The lifting mast of a pallet truck is welded separately and then set on the chassis beam. Design the base plate that ties its two uprights together and fixes it there.

Datum: the lift cylinder's axis at the beam's top; x points rearward, y sideways.
- Beam: flat from x -43 to +125, where a wall rises, welded to the beam's top by a fillet in that corner. Screw holes for M12 at (-5, ±190), (85, ±245), (85, ±285), used from below; M12 x 25 screws pass 12 mm of beam.
- Two 12 mm dowels at (25, ±130) stand 12 high.
- Uprights: channels from x -65 to +65, backs at y ±305. Outside each stands a 12 mm stiffener, x -71 to +115.
- Cylinder: base 70 across, with a 30 mm spigot; thrust 37 kN down.
- The carriage passes at x -85 and, at its lowest, lands on this part at y ±232.
- Mast pull: 19 kN along x. By crane, the mast lifts the 900 kg truck.
- 150 a year.

Everything the mast stands on meets in this plate: uprights, stiffeners and cylinder above, beam below. I use 15 mm S355, laser-cut, and drill and tap it in a jig after the mast is welded, since welding would pull the hole pattern out of place.

It runs from x -75 to +121 and to y ±317. That carries the uprights and the full stiffeners, yet leaves 10 mm to the passing carriage and 4 mm to the wall. That is too little for the wall's weld: a 5 mm fillet reaches 1 mm under a square edge, and the plate would ride up on it. So the lower rear edge has a 6 x 6 mm chamfer, milled before the mast is welded. The underside then ends at x +115, level with the stiffeners and 5 mm short of the weld.

The M12 x 25 screws reach 13 mm into the plate. With 15 mm they get about one diameter of thread and don't stand out on top. Six screws at some 40 kN clamp with about 36 kN of friction, against 19 kN of pull. The crane's 8.8 kN is far below their clamping force.

Dowel holes are 12.1, so the mast drops on freely. The centre hole is 30.5 for the cylinder's spigot.

CAD program (FreeCAD, mm):

```python
"""Mast foot. The cylinder's axis stands at x = 175 (MAST_X), y = 0; the beam's top is z = 0."""

import FreeCAD as App
import Part
from FreeCAD import Vector

SIDES = (-1, 1)
EDGE_BREAK = 0.3  # on the cut edges that a hand meets, of pieces too long to tumble
MAST_X = 175
MAST_Y = 305
FOOT_T, FOOT_XS = 15, (100, 296)
SHOE_T = 12
FOOT_BOLTS = [(x, s * y) for x, y in ((170, 190), (260, 245), (260, 285)) for s in SIDES]  # M12 threads; their screws come from below, through the beam's top
FOOT_DOWELS = [(200, s * 130) for s in SIDES]
DOWEL_HOLE = 12.1
WELD_CHAMFER = 6  # on the lower rear edge, clear of the 5 mm fillet between the beam's top and the wall


def holes(spots, d, depth):
    return [Part.makeCylinder(d / 2, depth, Vector(x, y, 0)) for x, y in spots]


front, rear = FOOT_XS
half_width = MAST_Y + SHOE_T

foot = Part.makeBox(rear - front, 2 * half_width, FOOT_T, Vector(front, -half_width, 0))
foot = foot.makeFillet(4, [e for e in foot.Edges if abs(e.CenterOfMass.z - FOOT_T / 2) < 0.01])
foot = foot.makeChamfer(EDGE_BREAK, [e for e in foot.Edges if abs(e.CenterOfMass.z - FOOT_T / 2) > 0.01])

y0 = -half_width - 1
weld = Part.Face(Part.makePolygon([
    Vector(rear - WELD_CHAMFER - 1, y0, -1),
    Vector(rear + 1, y0, -1),
    Vector(rear + 1, y0, WELD_CHAMFER + 1),
    Vector(rear - WELD_CHAMFER - 1, y0, -1),
])).extrude(Vector(0, 2 * (half_width + 1), 0))
foot = foot.cut(weld)

foot = foot.cut(
    holes(FOOT_BOLTS, 12, FOOT_T)
    + holes(FOOT_DOWELS, DOWEL_HOLE, FOOT_T)
    + holes([(MAST_X, 0)], 30.5, FOOT_T)
)

result = foot.removeSplitter()
Part.show(result)
```
